I need the piece that closes the electrics bay of a lab oven behind the power opening in its rear cover. Datum is the floor under the cabinet's front left corner: x right, y back, z up.

The bay lies between the cabinet's side at x = 1 and a partition face at x = 144, whose flat ends at y = 610. Both are 1 mm steel and can be welded to. The cover's inner face is at y = 618; its opening is 91 wide and 194 high, centred on x = 80, z = 159. Nobody may reach live parts through it.

Three units show there, all at x = 80. A cord gland with M20 thread sits at z = 81. A breaker with its own bracket has a nose 35.6 × 45 mm, centred at z = 150 and reaching from y = 591 to 615. A limiter with a 12 mm threaded neck sits at z = 238. Tugs on the cord reach this piece. Room air, 1,500 a year.

The panel has to fill the bay from wall to wall and overlap the cover's opening, so I make it 143 wide and 216 mm high. That leaves 9 mm hidden below the opening and 13 above. Its face lies at y = 612, 6 mm inside the cover, and the breaker's nose stands 3 mm through it.

It is 1 mm DC01, laser cut, with a 20 mm lap folded forward at each side. The laps lie flat on the cabinet's side and the partition for spot welding, and stiffen the face where the cord pulls. Top and bottom stay plain. It is powder coated together with the welded cabinet.

The breaker window is 36.5 × 46 mm, about half a millimetre clear all round, because the breaker is located by its own bracket and must not bind. The gland gets a 20.5 mm hole and the limiter 12.5 mm. A pull test on the cord should confirm the 1 mm sheet.

The part in CadQuery (millimetres):

```python
"""Power panel."""

import cadquery as cq

T = 1
DEPTH = 618
BAY = 144  # the partition's face toward the electrics
POWER_X = 80
POWER_Y = DEPTH - 6
POWER_Z = 159
POWER_H = 194
BREAKER_Z, GLAND_Z, LIMITER_Z = 150, 81, 238


def block(w, depth, h, r):
    """An upright block from the panel's open front, with its back corners rounded."""
    return (
        cq.Workplane("XY", origin=((T + BAY) / 2, POWER_Y - 20, POWER_Z + 2))
        .box(w, depth, h, centered=(True, False, True))
        .edges("|Z and >Y")
        .fillet(r)
    )


# A sheet with a wall bent forward at each side, at an inside radius of T
panel = block(BAY - T, 20, POWER_H + 22, 2 * T).cut(
    block(BAY - 3 * T, 20 - T, POWER_H + 22, T)
)

# Openings for the breaker, the gland and the limiter
back = cq.Workplane("XZ", origin=(POWER_X, POWER_Y, 0))
panel = (
    panel.copyWorkplane(back)
    .center(0, BREAKER_Z)
    .rect(36.5, 46)
    .cutBlind(2 * T)
    .copyWorkplane(back)
    .center(0, GLAND_Z)
    .circle(20.5 / 2)
    .cutBlind(2 * T)
    .copyWorkplane(back)
    .center(0, LIMITER_Z)
    .circle(12.5 / 2)
    .cutBlind(2 * T)
)

result = panel
```
